- Two of these, one on each side of a turning spindle, carry the fingers of a gripper between them.
- Datum: the spindle's axis, and the line of its two M5 screws at ±13 mm. Positions are across, down.
- Spindle: two flats, 21 mm apart. They end in a shoulder 7 mm above the screws, which the plate meets.
- Finger pivots: 6 mm pins at (±66, 39).
- Link pivots: 6 mm pins at (±80, 21).
- Each finger and its link push their two pivots up with 850 N in all, and outward with 290 N, shared by both plates. With the jaws nearly shut, about 720 N of the 850 N comes through the link.
- The gripper may also lie level with 20 kg in its jaws, 184 mm from the screws.
- The drive unit's underside is 9 mm above the screws, and the plates turn beneath it.
- Outdoor use; 1,200 a year.

Everything this part joins lies in one plane, so a flat plate will do. It is laser-cut from 6 mm 6061-T6. The four pivot holes are then drilled and reamed to 6 mm, because a laser edge is too rough for a pin. The screw holes are drilled 5.5 mm.

The shape is an arch. Its straight top edge meets the spindle's shoulder, and arms run down and out to the pivots, with 7 to 7.5 mm of radius round each pin.

The crown between the arms is the critical place: both fingers bend it upward, and a level load adds 196 N × 0.184 m = 36 N m on the pair. I keep it about 18 mm deep. The combined stress is estimated at 160 MPa against 240 MPa yield, still to be tested.

Three 8 mm holes in each arm take out a little weight. The plate is symmetrical, so the same piece fits both sides.

The model, in build123d:

```python
"""Yoke plate. x = 0 is the spindle's axis and y points up; the line of the two M5 screws lies at y = -95."""

import math
from build123d import *

CLEAR = {2.5: 2.7, 3: 3.4, 4: 4.5, 5: 5.5, 6: 6.6, 8: 9}  # clearance holes
YOKE_TOP = -88
YOKE_SCREW = (13, -95)
YOKE_T = 6  # the yoke's arch bears the grip and, with the claw lying level, the load's moment too
YOKE_HOLES = [(32 + 16 * k, -102 - 9 * k) for k in range(3)]
FINGER_AT = (66, -134)
LINK_AT = (80, -116)
PIN_D = 6
BASE = (Align.CENTER, Align.CENTER, Align.MIN)
Z = Vector(0, 0, 1)
EYE = "eye"


def outline(*corners, plane=Plane.XY):
    """A face round corners, anticlockwise: (x, y), (x, y, fillet), or (x, y, radius, EYE) to wrap a circle."""
    nodes = [(Vector(*c[:2]), c[2] if len(c) > 2 else 0, len(c) > 3) for c in corners]
    runs = []
    for (a, ra, eye_a), (b, rb, eye_b) in zip(nodes, nodes[1:] + nodes[:1]):
        side = (b - a).normalized().rotate(Axis.Z, math.degrees(math.asin((ra * eye_a - rb * eye_b) / (b - a).length)) - 90)
        runs.append([a + side * ra * eye_a, b + side * rb * eye_b])
    ways, edges = [(b - a).normalized() for a, b in runs], []
    for k, (at, r, eye) in enumerate(nodes):
        if r and not eye:
            back = r * math.tan(math.radians(ways[k - 1].get_angle(ways[k])) / 2)
            runs[k - 1][1], runs[k][0] = at - ways[k - 1] * back, at + ways[k] * back
        if r:
            edges.append(Edge.make_tangent_arc(runs[k - 1][1], ways[k - 1], runs[k][0]))
    return plane * Face(Wire(edges + [Edge.make_line(a, b) for a, b in runs]))


def hole(at, along, d, depth, lead=0):
    with Locations(Plane(at, z_dir=along)):
        Cylinder(d / 2, depth, align=BASE, mode=Mode.SUBTRACT)
        if lead:
            Cone(d / 2 + lead, d / 2, lead, align=BASE, mode=Mode.SUBTRACT)


def prism(face, along, length, mode=Mode.ADD):
    extrude(face, amount=length, dir=along, mode=mode)


half = [(34, -113, 40), (52, -130, 12), (*FINGER_AT, 7.5, EYE), (*LINK_AT, 7, EYE), (26, YOKE_TOP, 10)]
with BuildPart() as p:
    prism(outline((0, -105, 50), *half, *[(-c[0], *c[1:]) for c in half[::-1]]), Z, YOKE_T)
    for s in (-1, 1):
        for (x, y), d in [*((at, 8) for at in YOKE_HOLES), (FINGER_AT, PIN_D), (LINK_AT, PIN_D), (YOKE_SCREW, CLEAR[5])]:
            hole((s * x, y, 0), Z, d, YOKE_T)

result = p.part
```
